Design the lever that holds up, and releases, a side of a hospital child cot. Datum: its pivot, x along the cot, y up.

- Pivot: fixed journal, 9.9 mm in diameter, 7.2 mm long between shoulders.
- Catch on the side: neck 6 wide, centred on x = 20 within 0.75 mm, underside at y = 20 when locked, pressing down with 554 N. It can be lifted 16.6 mm, and arrives from below when the side is raised.
- Stop: a fixed screw head, 10 mm in diameter, at (-1.9, 21.9).
- A spring leg, 2.4 mm thick, pushes up under the lever at (-15, 0).
- Bought grip, 78 mm long, for 12 x 6 mm flat bar, toward -x.
- Rail above: y = 47.

Pressing the grip must free the side only after it has been lifted. Raising the side must lock it unaided. One piece must serve both long sides. 1200 a year.

The load itself should keep the lever shut. With the seat at x = 20, 554 N gives 11 N m toward shut, and the notch's flank leans on the stop screw with about 500 N. The spring only has to return the lever.

Beside the seat a lip rises 3 mm, 1.5 mm from the neck. Press the grip under load and the lip meets the neck. The lip's far corner is 38 mm from the pivot and climbs as it swings, so the side must rise 14 to 15 mm before it passes.

The notch allows 32 degrees, which takes the pawl 2 mm clear of the neck. Its sloping underside is the ramp by which a rising catch pushes it aside.

I cut it by laser from 6.35 mm S355 plate, and zinc plate it. Flat and without a front or back, it serves both sides of the cot. The 12 mm tang droops by 9 degrees, and three barbs on each edge hold the grip.

The model, in OpenSCAD:

```openscad
// Latch lever. The rising catch turns the pawl aside by its ramp and drops behind the lip; the stop screw's head stands in the notch.

$fn = 96;
eps = 0.01;

SWING = 32;
PLATE_T = 6.35;
HUB_R = 10;
HUB_HOLE = 10;
LEVER_R = 2;
SEAT_Y = 20;
LIP_X = 24.5;
LIP_W = 6;
LIP_H = 3;
KNEE = [18, 1];
HEEL = -19;
STOP_ANGLE = 95;
STOP_HEAD = 10;
NOTCH_R = 16;
HORN_R = 35;
SPRING_WIRE = 2.4;
TANG = [-20, 28];  // where the grip begins
TANG_DROOP = 9;
TANG_W = 12;
TANG_LENGTH = 74;
TANG_ROOT = 2.5;
BARBS = 3;
BARB_PITCH = 20;
BARB_DEPTH = 0.8;
BARB_LENGTH = 6;

function turned(x, y, angle) =
    [x * cos(angle) - y * sin(angle), x * sin(angle) + y * cos(angle)];

function tang(x, y) = TANG + turned(x, y * TANG_W / 2, TANG_DROOP);

function arc(center, r, from, to, steps = $fn / 4) =
    [for (i = [0:steps]) center + turned(r, 0, from + (to - from) * i / steps)];

// Arc of LEVER_R in the corner b, between its neighbours a and c
function fillet(a, b, c) =
    let (
        u = (a - b) / norm(a - b),
        v = (c - b) / norm(c - b),
        half = acos(u * v) / 2,
        center = b + (u + v) / norm(u + v) * LEVER_R / sin(half),
        start = b + u * LEVER_R / tan(half) - center,
        from = atan2(start.y, start.x),
        sweep = -sign(cross(u, v)) * (180 - 2 * half)
    )
    arc(center, LEVER_R, from, from + sweep);

pawl = [[0.6 * HUB_R, -0.8 * HUB_R], KNEE, [LIP_X + LIP_W, SEAT_Y + LIP_H], [LIP_X, SEAT_Y + LIP_H], [LIP_X, SEAT_Y]];
floor = turned(NOTCH_R, -STOP_HEAD / 2, STOP_ANGLE - SWING);
notch = [
    [floor.x + (SEAT_Y - floor.y) / tan(STOP_ANGLE - SWING), SEAT_Y],
    floor,
    for (r = [NOTCH_R, HORN_R]) turned(r, STOP_HEAD / 2, STOP_ANGLE)
];
handle = [
    tang(0, 1), tang(-TANG_LENGTH, 1), tang(-TANG_LENGTH, -1), tang(TANG_ROOT, -1),
    [HEEL, SPRING_WIRE / 2],
    [-sqrt(pow(HUB_R, 2) - pow(SPRING_WIRE / 2, 2)), SPRING_WIRE / 2]
];

// The fillet between the spring's seat and the hub touches both
neck_y = SPRING_WIRE / 2 - LEVER_R;
neck = [-sqrt(pow(HUB_R + LEVER_R, 2) - pow(neck_y, 2)), neck_y];
hub_arc = arc([0, 0], HUB_R, atan2(neck.y, neck.x), atan2(pawl[0].y, pawl[0].x), $fn / 2);

module plate() {
    corners = concat(notch, handle);
    polygon([
        each pawl,
        notch[0],
        for (i = [1:len(corners) - 2])
            each fillet(corners[i - 1], corners[i], corners[i + 1]),
        each arc(neck, LEVER_R, 90, atan2(-neck.y, -neck.x)),
        for (i = [1:len(hub_arc) - 2]) hub_arc[i]
    ]);
}

module barbs() {
    translate(TANG)
        rotate(TANG_DROOP)
            for (s = [-1, 1], i = [0:BARBS - 1])
                translate([-BARB_PITCH * (i + 1), s * TANG_W / 2])
                    polygon([
                        [0, s * eps],
                        [0, -s * BARB_DEPTH],
                        [BARB_LENGTH * (1 + eps / BARB_DEPTH), s * eps]
                    ]);
}

linear_extrude(height = PLATE_T, center = true)
    difference() {
        plate();
        barbs();
        circle(d = HUB_HOLE);
    }
```
